Helical pinions on a robot's six drives are pushed along their 32 mm shafts by their own teeth, with up to 1.5 kN, and this part keeps each one against its shaft's shoulder. The pinion's free end has a recess 44 mm across and 6 mm deep, whose floor stands 1 mm beyond the shaft's end, and the shaft has an M8 thread 19 mm deep in its centre. On some drives a plate passes only 2 mm from the pinion's end, so nothing may stand out; the need is 360 a year.

With 2 mm to the next plate, washer and screw head must both vanish into the pinion. The washer is therefore 6 mm thick, as deep as the recess, and countersunk at 90 degrees for a flat-headed M8 screw.

At 43 mm across it drops into the 44 mm recess with 0.5 mm all round and bears on the floor outside the 32 mm shaft, a ring over 5 mm wide. Because that floor stands 1 mm proud of the shaft, the screw clamps the pinion and not the shaft's end.

It is turned from C45 bar, countersunk and parted off in one chucking. The countersink goes 4.5 mm deep and leaves 1.5 mm of straight 9 mm hole. An M8 × 20 screw then has 13 mm of thread in the shaft. A 0.5 mm chamfer breaks the rim on the screw head's side.

The part in CadQuery (millimetres):

```python
"""End washer."""

import cadquery as cq

CLEAR = {3: 3.4, 4: 4.5, 5: 5.5, 6: 6.6, 8: 9, 10: 11, 12: 13.5, 16: 18}
PINION_RECESS = 44
WASHER_T = 6
END_SCREW_HEAD = 17.92

washer = (
    cq.Workplane("XY")
    .circle(PINION_RECESS / 2 - 0.5)
    .extrude(WASHER_T)
    .faces(">Z")
    .edges()
    .chamfer(0.5)
    .faces(">Z")
    .workplane(origin=(0, 0, WASHER_T))
    .cskHole(CLEAR[8], END_SCREW_HEAD, 90)  # for ISO 10642 M8
)

result = washer
```
